A lounger's backrest has five of these across it, carrying the sitter's back through a cushion and, at worst, a 1,000 N knee at mid-span. They join two uprights that are 626 mm apart, 50 mm wide and 36 mm deep, lie flush with their front faces, and follow each other at 85 mm pitch or more, with at least 15 mm between for rain. Behind them a prop folds away, reaching to 19 mm below the front faces. The backrest stays outdoors all season, and production is 1,500 slats a year.

The knee decides the section and the folded prop limits it. An 18 mm slat clears the prop by 1 mm. At 68 mm wide it sees 1,000 x 626 / 4 / 3,672 = 43 MPa, under half of the 95 or so at which teak breaks; at 16 mm thick it would be 54. The width leaves gaps of 17 mm or more for rain.

It is planed teak with 2 mm eased edges, sawn to length and routed at the ends.

The tenons are 58 x 9 mm, half the slat's thickness, and 25 mm long, which is half the upright's width. They sit 3 mm behind the middle of the slat. With the faces flush, that leaves 7.5 mm of the upright in front of the tenon instead of 4.5, so the mortise's front wall is less likely to split. Round ends match the routed mortise.

The part in FreeCAD (millimetres):

```python
"""Back slat, about its middle: x runs along it and z toward the sitter, so its front face is at z = 9."""

import FreeCAD as App
import Part
from FreeCAD import Vector

EASE = 2
WIDTH = 850
RAIL_W = 58
INNER_W = WIDTH - 2 * RAIL_W
FLANGE_T = 2.7
SIDE_PLAY = 1.3  # beside the 2.7 mm spacer between backrest and frame, at each side: room for the wood's scatter and swelling
SIDE_GAP = FLANGE_T + SIDE_PLAY
STILE_W = 50
STILE_Y = INNER_W / 2 - SIDE_GAP - STILE_W / 2
BACK_SPAN = 2 * STILE_Y - STILE_W
BACK_SLAT_W = 68
BACK_SLAT_T = 18
BACK_TENON = (58, 9, 25, 0, -3)  # w, t, length, y, z


def planed(start, end, w, t, z=0):
    """A planed length along x, with eased edges."""
    box = Part.makeBox(end - start, w, t, Vector(start, -w / 2, z - t / 2))
    edges = [e for e in box.Edges if abs(e.Vertexes[0].X - e.Vertexes[1].X) > 0.001]
    return box.makeFillet(EASE, edges)


span = BACK_SPAN
w = BACK_SLAT_W
t = BACK_SLAT_T
tenon_w, tenon_t, tenon_length, tenon_y, tenon_z = BACK_TENON

x = -span / 2 - tenon_length
r = tenon_t / 2
left = tenon_y - tenon_w / 2
right = tenon_y + tenon_w / 2
bottom = tenon_z - r
top = tenon_z + r

a = Vector(x, left + r, bottom)
b = Vector(x, right - r, bottom)
c = Vector(x, right - r, top)
d = Vector(x, left + r, top)
outline = Part.Wire([
    Part.LineSegment(a, b).toShape(),
    Part.Arc(b, Vector(x, right, tenon_z), c).toShape(),
    Part.LineSegment(c, d).toShape(),
    Part.Arc(d, Vector(x, left, tenon_z), a).toShape(),
])
tenons = Part.Face(outline).extrude(Vector(span + 2 * tenon_length, 0, 0))
member = planed(-span / 2, span / 2, w, t).fuse(tenons).removeSplitter()

result = member
Part.show(result)
```
